- Closes the underside of a ratchet head and carries the gear's lower bearing.
- Datum: gear axis and the head's lower face; x forward, depth measured into the head.
- Recess in the head: 1.6 mm deep, 8.85 mm radius round both the gear axis and a point at x −9.7. Nothing may stand out of it.
- Gear hub: 9.9 mm, turning. At proof torque it presses sideways with about 6 kN.
- Lever pilot: 3 mm, at x −9.7, turning. Its screw head, 4 mm across and 0.5 mm thick, must lie below the face, and the pilot ends 0.6 mm deep.
- Two M1.6 screws come from the far side at x −6, y ±7 and end at the lower face.
- Greasy, sometimes wet; 50,000 a year.

The 6 kN from the gear makes this a bearing plate. On the 9.9 mm hub and 1.6 mm of thickness it is 6,000 / (9.9 × 1.6), about 380 MPa, so the plate is C45, toughened and blackened.

Its outline follows the recess with 0.05 mm of play, so the side load passes through the plate's edge into the head and not through the small screws. The hub's bore is reamed to 10 mm.

One sheet thickness lets a compound die fine-blank the outline and holes. The two screw holes are tapped in the plate itself, which gives one diameter of M1.6 thread and saves nuts. The metal outside each thread is only 1 mm wide.

The lever's pilot turns in a 3.15 mm hole. A sink 4.3 mm across and 0.75 mm deep hides the screw's head and leaves the lever 0.15 mm of end play.

The model, in CadQuery:

```python
"""Cover."""

import cadquery as cq

LEVER_X = -9.7
SCREWS = [(-6, 7), (-6, -7)]
COVER_R = 8.8
COVER_T = 1.6
COVER_BORE = 10
PILOT_HOLE, PILOT_SINK, PILOT_SINK_H = 3.15, 4.3, 0.75  # the lever's screw lies sunk in the cover
THREAD_D = 1.6

cover = (
    cq.Workplane("XY")
    .center(LEVER_X / 2, 0)
    .slot2D(-LEVER_X + 2 * COVER_R, 2 * COVER_R)
    .extrude(COVER_T)
)

bores = (
    cq.Workplane("XY")
    .circle(COVER_BORE / 2)
    .moveTo(LEVER_X, 0)
    .circle(PILOT_HOLE / 2)
    .pushPoints(SCREWS)
    .circle(THREAD_D / 2)
    .extrude(COVER_T)
)

pilot_sink = cq.Workplane("XY").center(LEVER_X, 0).circle(PILOT_SINK / 2).extrude(PILOT_SINK_H)

result = cover.cut(bores).cut(pilot_sink)
```
